Behind a servo motor's main housing, this 60 mm long section encloses the encoder and carries the connector box; z = 0 is its front face, on the shaft axis. In front, a bearing shield brings a flange 144 across and 3.2 thick, to be clamped with 0.2 left between the housings, then a 134 spigot 7 long, and the main housing has M6 threads at (69, 41.5) and its quarter turns and a finned cross section 159 across, to be continued; at the rear a cover has a 134 spigot 7 long and M4 screws on a 143 circle at 45°. On top, a box base rests 79.5 above the axis and its 35 × 55 foot seals on a flat at 71, centred at z = 37.8, with M4 screws 23 × 42 apart, a 26 × 10 lead slot 10 to one side and a 10 mm cable hole 16 to the other; 1,500 a year, IP67, with 124 mm clear inside for the lead sockets and plugs behind the shield.

The section continues the main housing's fins unchanged, so both can be sawn from one 6063 extrusion, with one tool. The extruded 126 bore already clears the encoder, and the lead sockets and plugs by 1 mm all round, so only the ends are bored.

At the front, a recess 144.4 across and 3 deep takes the 3.2 flange. The screws therefore pull on the flange and leave the 0.2 gap. Behind it, and again at the rear, a 134 register 8 deep takes a spigot. Each register has a 1 × 1.5 lead-in so that the O-ring is not cut.

The M6 heads sit in counterbores 12 deep, below the cover's face. The cover's M4 threads are blind, 13 deep, and lie outside its seal.

A 36 × 60 flat is milled through the top fins down to 71. It leaves 8 mm of wall above the bore, and 4 mm where it overlaps the rear register, for the gasket to press on. The lead slot, cable hole and four M4 threads go through that wall, inside the sealed area.

The part in CadQuery (millimetres):

```python
"""Rear housing."""

import cadquery as cq
from math import cos, hypot, radians, sin, sqrt

PITCH = {2.5: 0.45, 3: 0.5, 4: 0.7, 5: 0.8, 6: 1.0, 8: 1.25}
TAP_DRILL = {2.5: 2.05, 3: 2.5, 4: 3.3, 5: 4.2, 6: 5.0, 8: 6.8}
CLEARANCE = {3: 3.4, 4: 4.5, 5: 5.5, 6: 6.6, 8: 9.0}
COUNTERBORE = {4: 8.0, 6: 11.0, 8: 14.0}
TAP_RUNOUT = 3  # pitches of plain hole under a blind thread
BODY, ARM, HOLLOW_R = 159, 98, 19
GROOVES, GROOVE_PITCH, GROOVE_W = 9, 7.8, 5  # on top and underneath as on the sides
GROOVE_CIRCLE, GROOVE_R, EDGE_R = 151, 2, 0.5
RAIL_MID = 41.5
TIE_OUT = 69  # the four tie screws stand in a pinwheel, each in the middle of a rail
PROFILE_BORE = 126  # as extruded, with stock for every seat and shoulder
HOUSING_X, HOUSING_L, REAR_L = 46, 250, 60
SHIELD_X = HOUSING_X + HOUSING_L
SHIELD_NIP = 0.2  # the housings stand this far apart, so that the rear screws clamp the rear shield between them
REAR_X = SHIELD_X + SHIELD_NIP
REGISTER_D = 134
SPIGOT_L = 7
MOUTH_W, MOUTH_L = 1, 1.5  # lead-in of a register for its O-ring
SHIELD_FLANGE_D, SHIELD_RECESS, SHIELD_FLANGE_PLAY = 144, 3, 0.4
REAR_SCREW = 6
REAR_SCREW_SINK = 12
COVER_CIRCLE = 143
COVER_SCREW = 4
COVER_THREAD = 13
PORT_X, PORT_L, PORT_W, PORT_FLOOR = 334, 36, 60, 71  # flat that is milled through the top fins
BASE_SCREW = 4
BASE_SCREW_PITCH = (23, 42)
WAY_W, POWER_WAY_Y, POWER_WAY_L, SIGNAL_WAY_Y = 10, 10, 26, -16


def polar(radius, angle):
    return radius * cos(radians(angle)), radius * sin(radians(angle))


def turned(point, angle):
    (x, y), (c, s) = point[:2], polar(1, angle)
    return (x * c - y * s, x * s + y * c, *point[2:])


TIE_HOLES = [turned((TIE_OUT, RAIL_MID), 90 * k) for k in range(4)]
GROOVE_PLACES = [(k - GROOVES // 2) * GROOVE_PITCH for k in range(GROOVES)]


def rounded_prism(corners, length):
    """A prism from corners (x, y, radius)."""
    prism = cq.Workplane("XY").polyline([c[:2] for c in corners]).close().extrude(length)
    for radius in sorted({c[2] for c in corners if c[2]}):
        places = [c[:2] for c in corners if c[2] == radius]
        prism = (
            prism.edges("|Z")
            .filter(lambda e: any(hypot(e.Center().x - x, e.Center().y - y) < 1e-4 for x, y in places))
            .fillet(radius)
        )
    return prism


def groove_floor(across):
    return round(sqrt((GROOVE_CIRCLE / 2) ** 2 - across**2), 1)


def profile_corners():
    """The extrusion's outline: four finned arms with a hollow between each two."""
    tip, half = BODY / 2, GROOVE_W / 2
    side = [(tip, -ARM / 2, EDGE_R)]
    for y in GROOVE_PLACES:
        floor = groove_floor(y)
        side += [(tip, y - half, EDGE_R), (floor, y - half, GROOVE_R), (floor, y + half, GROOVE_R), (tip, y + half, EDGE_R)]
    side += [(tip, ARM / 2, EDGE_R), (ARM / 2, ARM / 2, HOLLOW_R)]
    return [turned(corner, 90 * k) for k in range(4) for corner in side]


def rear_housing_bore():
    """Recess for the rear shield's flange, its register, and the register of the cover."""
    recess, register, raw, deep = (SHIELD_FLANGE_D + SHIELD_FLANGE_PLAY) / 2, REGISTER_D / 2, PROFILE_BORE / 2, SPIGOT_L + 1
    return [(recess, 0), (recess, SHIELD_RECESS), (register + MOUTH_W, SHIELD_RECESS), (register, SHIELD_RECESS + MOUTH_L), (register, SHIELD_RECESS + deep), (raw, SHIELD_RECESS + deep),
            (raw, REAR_L - deep), (register, REAR_L - deep), (register, REAR_L - MOUTH_L), (register + MOUTH_W, REAR_L)]


bore = (
    cq.Workplane("XZ")
    .polyline([(0, 0), *rear_housing_bore(), (0, REAR_L)])
    .close()
    .revolve(360, (0, 0, 0), (0, 1, 0))
)
housing = rounded_prism(profile_corners(), REAR_L).cut(bore)

# tie screws and cover screws, from the rear face
housing = (
    housing.copyWorkplane(cq.Workplane("XY", origin=(0, 0, REAR_L)))
    .pushPoints(TIE_HOLES)
    .cboreHole(CLEARANCE[REAR_SCREW], COUNTERBORE[REAR_SCREW], REAR_SCREW_SINK)
    .polarArray(COVER_CIRCLE / 2, 45, 360, 4)
    .cboreHole(TAP_DRILL[COVER_SCREW], COVER_SCREW, COVER_THREAD, COVER_THREAD + TAP_RUNOUT * PITCH[COVER_SCREW])
)

# the port, with the slot for the power leads, the hole for the encoder cable and the base screws
port = cq.Plane(origin=(0, PORT_FLOOR, PORT_X - REAR_X), xDir=(0, 0, 1), normal=(0, 1, 0))
housing = (
    housing.copyWorkplane(cq.Workplane(port))
    .rect(PORT_L, PORT_W)
    .cutBlind(BODY / 2 - PORT_FLOOR)
    .pushPoints([(0, POWER_WAY_Y)])
    .slot2D(POWER_WAY_L, WAY_W, 90)
    .pushPoints([(0, SIGNAL_WAY_Y)])
    .circle(WAY_W / 2)
    .cutBlind(-PORT_FLOOR / 2)
    .rarray(*BASE_SCREW_PITCH, 2, 2)
    .hole(BASE_SCREW, PORT_FLOOR / 2)
)

result = housing
```
